Design the top of an outrunner motor's rotor, which joins shaft, magnet ring and propeller. Heights are from the motor's mounting face, in mm.

- Shaft: a 6.6 collar ends at 16.2. Above it is a seat of 5.53 diameter up to 19.3, then a taper to 5 at 19.9.
- Propeller: sits at 20, clamped down by an M5 nut with an 11 mm flange.
- Steel ring: 30.8 bore, 33.5 outside, top edge at 16.5, bonded to your part.
- Fourteen magnets inside that ring, each 19° wide, radii 14.2 to 15.4, tops at 14.3. They attract and repel one another while the glue sets, yet must end up evenly spaced.
- Coils below reach 15.7 high, out to radius 12.6, and need cooling air.

It passes 0.30 N m and turns at up to 28,860 rpm, so it must run true. 12,000 a year.

Running true at this speed calls for bore and ring seat to be turned in one chucking. I use 7075-T6 bar for its strength at low mass, then mill the openings.

The bore is 5.5 mm, a 0.03 mm press on the shaft seat. That gives about 160 MPa of contact pressure and holds roughly 3 N m, ten times the load. The bell rests on the shaft's collar, and an 11 mm boss takes the propeller at 20 mm.

A 1.8 mm web clears the coils by 0.5 mm. Six swept spokes, 2.2 mm wide, leave large openings for air.

A spigot of 30.76 mm centres the steel ring, which butts against a shoulder at 16.5 mm. From the spigot's lower edge, 14 fingers, 1.5 mm long, stand between the magnets. Their notches are 19.2° wide for 19° magnets, so they keep the spacing while the glue sets.

The part in CadQuery (millimetres):

```python
"""Bell."""

from math import asin, cos, degrees, radians, sin
import cadquery as cq

LEAD_IN = 0.3
POLES = 14
GLUE_GAP = 0.04
BELL_D = 33.5
Z_RIM = 16.5
Z_BELL = 18
Z_SEAT = 20
RING_BORE = 30.8  # the wall carries the magnets' flux below the steel's knee
Z_SPIGOT, SPIGOT_BORE, SPIGOT_SLOPE, Z_WEB = 14.3, 29, 0.1, 16.2
BOSS_D = 11
BOSS_FOOT_D = 12.4
RIM_CHAMFER = 0.5
SPOKES, SPOKE_W, SPOKE_SWEEP, VENT_RADII, VENT_R, VENT_CHAMFER = 6, 2.2, 4.5, (7, 14.3), 1.1, 0.3
MAGNET_ARC = 19
FINGER_H, NOTCH_ARC = 1.5, MAGNET_ARC + 0.2  # fingers on the bell's spigot stand between the magnets and keep their pitch
Z_FINGERS = Z_SPIGOT - FINGER_H
HUB_BORE = 5.5


def polar(r, angle):
    return r * cos(radians(angle)), r * sin(radians(angle))


def bell_profile():
    """The bell as turned, from the bottom of its bore round the underside and back over the top."""
    bore, spigot, c = HUB_BORE / 2, (RING_BORE - GLUE_GAP) / 2, LEAD_IN
    return [(bore + c, Z_WEB), (SPIGOT_BORE / 2 - SPIGOT_SLOPE, Z_WEB), (SPIGOT_BORE / 2, Z_FINGERS),
            (spigot - c, Z_FINGERS), (spigot, Z_FINGERS + c), (spigot, Z_RIM), (BELL_D / 2, Z_RIM), (BELL_D / 2, Z_BELL - RIM_CHAMFER), (BELL_D / 2 - RIM_CHAMFER, Z_BELL),
            (BOSS_FOOT_D / 2, Z_BELL), (BOSS_D / 2, Z_SEAT), (bore, Z_SEAT), (bore, Z_WEB + c)]


def bell_vent():
    """One of the windows between six spokes that sweep back from the hub."""
    inner, outer = VENT_RADII

    def spoke_angle(r, side, turn):
        """Where a side of the spoke turned by this angle crosses radius r."""
        return turn + degrees(asin((SPOKE_SWEEP + side * SPOKE_W / 2) / r))

    start, end = -18, -18 + 360 / SPOKES
    in_a, in_b = spoke_angle(inner, 1, start), spoke_angle(inner, -1, end)
    out_a, out_b = spoke_angle(outer, 1, start), spoke_angle(outer, -1, end)
    return (
        cq.Workplane("XY")
        .moveTo(*polar(inner, in_a))
        .lineTo(*polar(outer, out_a))
        .threePointArc(polar(outer, (out_a + out_b) / 2), polar(outer, out_b))
        .lineTo(*polar(inner, in_b))
        .threePointArc(polar(inner, (in_a + in_b) / 2), polar(inner, in_a))
        .close()
        .extrude(Z_SEAT)
        .edges("|Z")
        .fillet(VENT_R)
    )


vent = bell_vent()
notch = (
    cq.Workplane("XY", origin=(0, 0, Z_FINGERS))
    .polyline([(0, 0), *[polar(BELL_D, (MAGNET_ARC + side * NOTCH_ARC) / 2) for side in (-1, 1)]])
    .close()
    .extrude(FINGER_H)
)

bell = cq.Workplane("XZ").polyline(bell_profile()).close().revolve(360, (0, 0, 0), (0, 1, 0))
for k in range(POLES):
    bell = bell.cut(notch.rotate((0, 0, 0), (0, 0, 1), k * 360 / POLES))
for k in range(SPOKES):
    bell = bell.cut(vent.rotate((0, 0, 0), (0, 0, 1), k * 360 / SPOKES))

# the windows' edges on top; the full circles there stay sharp
bell = (
    bell.edges()
    .filter(lambda e: abs(e.Center().z - Z_BELL) < 1e-3 and not e.IsClosed())
    .chamfer(VENT_CHAMFER)
)

result = bell
```
